Labels up to 120 × 85 mm are fused to cloth by the underside of this plate, at up to 235 °C and 1.1 kN, and melted adhesive must not stick to it. A flat 500 W element, 133 × 95 mm, lies on its back and is clamped by four M4 screws at x ±58, y ±39 mm from the centre; a thermal cut-out sits directly on the back with M3 screws at (49, 2) and (49, 26), and two M4 ring terminals, the protective earth's at (−54, 5) and the thermocouple's at (−44, 5). The screws reach at most 7 mm into the plate, it should warm up within a few minutes, and the yearly need is 400.

The face must be even in temperature, although the element is cut away around the cut-out and the terminals. Aluminium 6061-T6, 12.7 mm thick, carries heat sideways to those places. At 0.43 kg it takes about 70 kJ to rise by 180 °C, or 140 s of the element's full power.

The outline matches the element at 133 × 95 mm, with 2 mm corner radii. All eight threads are blind, so nothing breaks the pressing face. They are 7.5 mm deep, and the M4 core holes end at 8.9 mm, which leaves 3.8 mm of metal under them. The plate is milled on both faces. The pressing face and the edges are PTFE coated against adhesive; the whole back is masked, threads included, because PTFE insulates and the earth terminal must bear on bare metal.

CAD program (CadQuery, mm):

```python
"""Heat plate."""

import cadquery as cq

PITCH = {3: 0.5, 4: 0.7}


def shifted(point, by):
    return (point[0] + by[0], point[1] + by[1])


def pair(x, y=0):
    return [(-x, y), (x, y)]


def corners(x, y):
    return pair(x, -y) + pair(x, y)


HEAT_PLATE = (133, 95, 2)
HEAT_T = 12.7
HEAT_SCREWS = corners(58, 39)
HEAT_TAP = 7.5
PROBE_WELL, CUTOUT_AT = pair(49, 14)  # through clamp plate and element: probe, earth and cut-out sit on the heat plate itself
CUTOUT_SCREWS = [shifted(CUTOUT_AT, (0, y)) for y in (-12, 12)]
HEAD_EARTH, PROBE_AT = [shifted(PROBE_WELL, p) for p in pair(5, -9)]


def tapped(part, places, d, depth):
    """Blind tapped holes at the given places, down from the top face."""
    return (
        part.faces(">Z")
        .workplane(origin=(0, 0, 0))
        .pushPoints(places)
        .hole(d, depth)
        .pushPoints(places)
        .hole(d - PITCH[d], depth + 2 * PITCH[d])
    )


def plate(size, thickness):
    """A round-cornered plate."""
    length, width, radius = size
    return (
        cq.Workplane("XY")
        .box(length, width, thickness, centered=(True, True, False))
        .edges("|Z")
        .fillet(radius)
    )


part = plate(HEAT_PLATE, HEAT_T)
for d, places in ((4, [*HEAT_SCREWS, PROBE_AT, HEAD_EARTH]), (3, CUTOUT_SCREWS)):
    part = tapped(part, places, d, HEAT_TAP)

result = part
```
